Turning this screw by hand locks the blade of a block plane. It runs through a cap tapped M10 × 1 and pushes on the hardened blade beneath; heights are from the blade's top face. The cap's threaded boss ends 10.5 mm up. An opening in the blade can come within 3.25 mm of the screw's axis, and the point must stay on solid steel. The palm rest rises about 12 mm behind the axis, level with where the fingers turn the screw. Fingers apply 1 N·m, and the blade should then feel at least 700 N. A quarter turn back must ease it for adjustment. Damp hands and resin are normal, and 20,000 planes a year need one each.

Force from the fingers depends on friction, so I keep the tip small. It is a cup point, a ring from 4 to 6 mm across, which stays inside the 3.25 mm limit. At a friction of 0.15 the thread and tip together give an effective arm of about 1.35 mm, so 1 N·m makes 740 N. On the ring's 15.7 mm² that is 47 MPa, which brass carries.

I turn it from C360 bar, thread first and then the crowned head. Brass needs no plating and runs freely in an iron thread. The shank is 16.5 mm long, which leaves 6 mm between boss and head, so the head never lands on the boss first. An 8.5 mm neck under the head gives the threading tool its run-out.

The head is 20 mm across and 6.5 mm high, with a diamond knurl for wet fingers, and clears the palm rest by about 2 mm.

The model, in FreeCAD:

```python
"""Clamp screw. The tip is at z = 0."""

from math import atan2, cos, radians, sin
import FreeCAD as App
import Part
from FreeCAD import Vector

CLAMP_D = 10
CLAMP_L = 16.5
CLAMP_HEAD_D, CLAMP_HEAD_H, CLAMP_CROWN = 20, 6.5, 0.6
CLAMP_NECK_D, CLAMP_NECK_L = 8.5, 2
CLAMP_TIP_D, CLAMP_CUP_D, CLAMP_TAPER = 6, 4, 1  # a cup point, which bears on solid blade behind the slot
CHAMFER = 0.5
KNURL_DEPTH = 0.35
CLAMP_KNURLS = 40
KNURL_SLANT = 30
KNURL_CUTTER = 1.5 * KNURL_DEPTH / sin(radians(45))

ORIGIN = Vector(0, 0, 0)
X_AXIS = Vector(1, 0, 0)
Z_AXIS = Vector(0, 0, 1)


def knurl_grooves(diameter, z, height, count, slant):
    """One family of knurl grooves round the z axis, leaning by slant."""
    length = height / cos(radians(slant))
    corner = Vector(-KNURL_CUTTER / 2, -KNURL_CUTTER / 2, -length / 2)
    groove = (
        Part.makeBox(KNURL_CUTTER, KNURL_CUTTER, length, corner)
        .rotated(ORIGIN, Z_AXIS, 45)
        .rotated(ORIGIN, X_AXIS, slant)
        .translated(Vector(diameter / 2 + KNURL_DEPTH / 2, 0, z))
    )
    return [groove.rotated(ORIGIN, Z_AXIS, 360 * i / count) for i in range(count)]


def crown_arc(radius, rim, top):
    """The dome of a head, from its top out to its rim."""
    crown = top - rim
    dome_r = (radius**2 + crown**2) / (2 * crown)
    half_angle = atan2(crown, radius)
    middle = Vector(dome_r * sin(half_angle), 0, top - dome_r * (1 - cos(half_angle)))
    return Part.Arc(Vector(0, 0, top), middle, Vector(radius, 0, rim)).toShape()


r, head_r, neck_r, top = CLAMP_D / 2, CLAMP_HEAD_D / 2, CLAMP_NECK_D / 2, CLAMP_L + CLAMP_HEAD_H
crown = crown_arc(head_r - CHAMFER, top, top + CLAMP_CROWN)
outline = Part.makePolygon([
    Vector(head_r - CHAMFER, 0, top),
    Vector(head_r, 0, top - CHAMFER),
    Vector(head_r, 0, CLAMP_L + CHAMFER),
    Vector(head_r - CHAMFER, 0, CLAMP_L),
    Vector(neck_r, 0, CLAMP_L),
    Vector(neck_r, 0, CLAMP_L - CLAMP_NECK_L),
    Vector(r, 0, CLAMP_L - CLAMP_NECK_L),
    Vector(r, 0, CLAMP_TAPER),
    Vector(CLAMP_TIP_D / 2, 0, 0),
    Vector(CLAMP_CUP_D / 2, 0, 0),
    Vector(0, 0, CLAMP_CUP_D / 2),
    Vector(0, 0, top + CLAMP_CROWN),
])
profile = Part.Face(Part.Wire([crown] + outline.Edges))
screw = profile.revolve(ORIGIN, Z_AXIS, 360)
for slant in (KNURL_SLANT, -KNURL_SLANT):
    screw = screw.cut(knurl_grooves(CLAMP_HEAD_D, top - CLAMP_HEAD_H / 2, CLAMP_HEAD_H + 1, CLAMP_KNURLS, slant))

result = screw.removeSplitter()
Part.show(result)
```
